Air opens the fingers of a ball-throwing hand by pulling a yoke down against springs. Design the piston that does it; heights are from the face on which it rests with the hand open.

- Cylinder Ø52, ceiling at 12 mm; stroke 6 mm.
- The ceiling is recessed round the rod, Ø46 up to 12.5 mm and Ø18 up to 14.5 mm. Above that a Ø12.2 rod passage with an O-ring, centred at 16.5 mm, leads to the yoke. The yoke has a Ø12.05 socket that seats at 21 mm, and an M5 countersunk screw from above.
- Air at 6 bar arrives through a fixed stem on the axis, Ø7.4, tip at 7 mm. The stem's O-ring, centred at 4.5 mm, seals in a Ø8 bore. The air must act on the piston's top.
- Below the resting face there is a Ø18.5 hole, free for 4 mm; there a bearing and the shaft that spins in it begin.
- The springs pull back with 855 N.
- The hand turns ±180° round the stem, and throws 70,000 times a year.

Three pistons a year.

Head, rod and ring groove must be concentric, so they are turned in one chucking from 7075-T6, which keeps the moving part light. The head is Ø51.8 and 6 mm thick, which leaves exactly the 6 mm stroke under the ceiling. Its groove takes a 48 × 2 O-ring.

The rod is hollow at its foot. A Ø8 bore slides and turns on the stem's O-ring, and a Ø2.5 cross hole just above the head lets the air out on top. With the piston fully up, it opens into the ceiling's Ø18 recess, and the air spreads over the head from there. At that hole the rod keeps about 53 mm², so 855 N gives 16 N/mm².

The stem's ring sits at 4.5 mm, but the head's underside rises to 6. A plain head would leave the ring and lose its air. A Ø11 nose therefore carries the bore 3.5 mm further down, into the hole below, and the ring stays inside to the end of the stroke. With the hand open, the nose ends 0.5 mm above the bearing and the spinning shaft, so it must not be made longer.

The rod's end has an M5 hole 10 mm deep for the yoke, with 8 mm of full thread. Only 2.5 mm of metal parts it from the air's bore, so both are bottomed flat: the points of plain drills would take 3.7 mm, and let the air out past the screw.

CAD program (FreeCAD, mm):

```python
"""Grip piston. Air comes up its middle and out above its head, and draws the yoke back against the springs. The face on which it rests lies at z = 84.5"""

import FreeCAD as App
import Part
from FreeCAD import Vector

FLANGE_Z = 84.5
STEM_WAY = 8
CYLINDER_D = 52
PISTON_T = 6
PISTON_PLAY = 0.2
PISTON_NOSE = (11, 3.5)
ROD_D = 12
YOKE_Z = 104
YOKE_SEAT = 1.5
ROD_THREAD = 10
PISTON_WAY_END = 93
PISTON_RING = (48, 2)


def disc(d, z0, z1):
    """Round bosses from z0 to z1."""
    return Part.makeCylinder(d / 2, z1 - z0, Vector(0, 0, z0))


def lead_in(d, z, size=0.5):
    """The chamfer at the mouth of a bore that looks down."""
    return Part.makeCone(d / 2 + size, d / 2, size, Vector(0, 0, z))


def groove(inside, outside, z, width):
    """A turned groove with its middle at height z."""
    z0, z1 = z - width / 2, z + width / 2
    return disc(outside, z0, z1).cut(disc(inside, z0, z1))


def gland(ring):
    """Depth and width of the groove for an O-ring that slides."""
    return ring[1] - 0.25, round(1.35 * ring[1], 1)


PISTON_TOP = FLANGE_Z + PISTON_T
ROD_END = YOKE_Z + YOKE_SEAT

(depth, width), nose = gland(PISTON_RING), FLANGE_Z - PISTON_NOSE[1]

rod = disc(ROD_D, PISTON_TOP, ROD_END)
rod = rod.makeChamfer(0.6, [e for e in rod.Edges if abs(e.CenterOfMass.z - ROD_END) < 0.005])

piston = disc(CYLINDER_D - PISTON_PLAY, FLANGE_Z, PISTON_TOP)
piston = piston.multiFuse([disc(PISTON_NOSE[0], nose, FLANGE_Z), rod]).removeSplitter()
piston = piston.cut(groove(CYLINDER_D - 2 * depth, CYLINDER_D, FLANGE_Z + PISTON_T / 2, width))
piston = piston.cut(disc(STEM_WAY, nose, PISTON_WAY_END))
piston = piston.cut(lead_in(STEM_WAY, nose))

# The feed runs right across the rod
rod_feed = Part.makeCylinder(2.5 / 2, ROD_D + 2, Vector(-ROD_D / 2 - 1, 0, PISTON_TOP + 1.5), Vector(1, 0, 0))
piston = piston.cut(rod_feed)
piston = piston.cut(disc(5, ROD_END - ROD_THREAD, ROD_END))

result = piston.removeSplitter()
Part.show(result)
```
